- Ring that keeps a 5 kg measuring buoy afloat, with the water near its middle plane, and takes its ropes. The other parts displace 3.3 litres below that plane.
- Datum: middle plane and axis; angles from +x.
- Hull through the middle: radius 99, with twelve upright columns 13.5 across on radius 111.5, every 30° from 0°. Its band, radius 119.5 to 122.5, rests on top at 29. A foam pad, radius 121 to 131, presses from below at -29.
- A plug 20 across, welded in from below, closes the hole that the foam is poured through. Its flange is 28 across and stands 2 proud.
- Four eye bolts in steel sleeves 9 across, on radius 190 at 45, 135, 225 and 315°, with flanges of 16 and washers of 18 on faces 13 apart. Eyes stand 64 from the middle plane, two up and two down.
- Each takes 500 N along the bolt or 94 N across it.
- Must float when holed; sun, frost to -10 °C.
- Crate: 450 wide. 80 a year.

A hollow ring this large, 80 times a year, calls for rotation moulding: the mould is cheap and polyethylene takes knocks. The wall is 4 mm and foam fills the inside, so a hole admits little water.

At 400 across and 58 thick it displaces about 4.2 litres, half of it below the middle plane. With the other parts' 3.3 that carries 5 kg.

The mould parts at the middle plane. Pockets with 8° of draft reach in from both sides and leave a ledge 13 thick for each eye. Polyethylene shrinks tight onto the core that forms the bore and its flutes, and straight walls would hold it there. So both have 2° of draft from the middle plane outward, which sets their walls back by 1 mm at each face and leaves the columns' room at the middle as it is. The eye holes are moulded round pins of 8 and drilled to 9.1, so a plastic wall still keeps water from the foam.

Flutes 16 wide at the middle plane leave the hull's columns 1.25 on each side. Their root at 121 leaves 2.75 behind a column, and a ring 1 percent small takes 1.2 of that. A 20 mm hole underneath lets the foam in, and a welded plug then closes it. On radius 143 the plug's flange would reach 2 mm under the foam pad. The hole is therefore on radius 147, where the flange ends 2 mm clear of the pad, or 0.5 on a ring 1 percent small.

The part in CadQuery (millimetres):

```python
"""Float."""

import math
import cadquery as cq

FLOAT_R = 200
FLOAT_HALF = 29
FLOAT_ROUND = 42  # radial depth of the rounded rim
FLOAT_BORE_R = 107
FLOAT_BORE_EDGE = 12
BORE_DRAFT = 2  # of the bore and its flutes, from the middle plane to each face, so that they leave the core
FLOAT_WALL = 4
STATIONS = (45, 135, 225, 315)
POCKET_R, POCKET_DRAFT, POCKET_FOOT, POCKET_RIM = 33, 8, 3, 4
LEDGE = 6.5  # half the ledge's thickness
FLUTES = range(0, 360, 30)
FLUTE_EDGE = 3
FLUTE_R, FLUTE_ROOT = 8, 121
EYE_PIN, EYE_HOLE = 8, 9.1  # moulded, so that a wall round the hole keeps the foam dry, and then drilled
FILL_AT = 147  # keeps the plug's flange, 28 across, clear of the foam pad, which ends at 131
FILL_D = 20
EYE_AT = 190


def polar(r, angle, z=0.0):
    return (r * math.cos(math.radians(angle)), r * math.sin(math.radians(angle)), z)


def around(r, angles):
    """Places on a circle, each with its x axis pointing outward."""
    return cq.Workplane("XY").pushPoints([cq.Location(polar(r, a), (0, 0, 1), a) for a in angles])


def pocket(inset):
    """The room of one upper pocket, about its own axis."""
    slope, high = math.tan(math.radians(POCKET_DRAFT)), FLOAT_HALF + 5
    return (
        cq.Workplane("XZ")
        .polyline([
            (0, LEDGE - inset),
            (POCKET_R + inset - inset * slope, LEDGE - inset),
            (POCKET_R + inset + (high - LEDGE) * slope, high),
            (0, high),
        ])
        .close()
        .revolve(360, (0, 0, 0), (0, 1, 0))
        .edges("<Z")
        .fillet(POCKET_FOOT + inset)
        .val()
    )


def set_back(z):
    """How far the draft sets the walls of bore and flutes back at a height."""
    return z * math.tan(math.radians(BORE_DRAFT))


def flute(inset):
    """The room of one flute, about the middle of its round; it widens upward."""
    sections = []
    for z in (-2 * FLOAT_HALF, 2 * FLOAT_HALF):
        r = FLUTE_R + inset + set_back(z)
        sections.append(
            cq.Workplane("XY", origin=(0, 0, z))
            .moveTo(0, -r)
            .threePointArc((r, 0), (0, r))
            .lineTo(-2 * FLUTE_R, r)
            .lineTo(-2 * FLUTE_R, -r)
            .close()
            .val()
        )
    return cq.Solid.makeLoft(sections)


def on_flute_rim(edge):
    """The seams between a flute's round and its flat sides are no rim, nor are its edges on the middle plane."""
    spot = edge.positionAt(0.5)
    # turned to the flute on +x
    angle = math.remainder(math.degrees(math.atan2(spot.y, spot.x)), FLUTES.step)
    x, y, z = polar(math.hypot(spot.x, spot.y), angle, spot.z)
    beyond = x - (FLUTE_ROOT - FLUTE_R)
    return z > 0.01 and abs(beyond) > 0.01 and math.isclose(math.hypot(max(beyond, 0), y), FLUTE_R + set_back(z), abs_tol=0.01)


def on_pocket_rim(edge):
    return edge.geomType() == "BSPLINE" and edge.positionAt(0.5).z > LEDGE + POCKET_FOOT


def ring_body(inset):
    """The float's outside, or with an inset the room in it."""
    half, bore, edge = FLOAT_HALF - inset, FLOAT_BORE_R + inset, FLOAT_BORE_EDGE - inset
    # the upper half, which is then mirrored, since the draft turns at the middle plane
    ring = (
        cq.Workplane("XZ")
        .moveTo(bore, 0)
        .lineTo(FLOAT_R - inset, 0)
        .ellipseArc(FLOAT_ROUND - inset, half, 0, 90)
        .lineTo(bore + set_back(half), half)
        .close()
        .revolve(360, (0, 0, 0), (0, 1, 0))
        .edges(">Z")
        .edges(cq.selectors.RadiusNthSelector(0))
        .fillet(edge)
    )
    pocket_room = pocket(inset)
    ring = ring.cut(around(FLOAT_R, STATIONS).eachpoint(lambda at: pocket_room.moved(at)))
    if not inset:
        ring = ring.edges().filter(on_pocket_rim).fillet(POCKET_RIM)
    flute_room = flute(inset)
    ring = ring.cut(around(FLUTE_ROOT - FLUTE_R, FLUTES).eachpoint(lambda at: flute_room.moved(at)))
    if not inset:
        ring = ring.edges().filter(on_flute_rim).fillet(FLUTE_EDGE)
    ring = ring.mirror("XY", union=True)
    return ring.cut(around(EYE_AT, STATIONS).circle(EYE_PIN / 2 + inset).extrude(2 * LEDGE, both=True))


result = (
    ring_body(0)
    .cut(ring_body(FLOAT_WALL))
    .cut(around(EYE_AT, STATIONS).circle(EYE_HOLE / 2).extrude(2 * LEDGE, both=True))
    .cut(cq.Workplane("XY", origin=(FILL_AT, 0, -FLOAT_HALF)).circle(FILL_D / 2).extrude(2 * FLOAT_WALL, both=True))
)
```
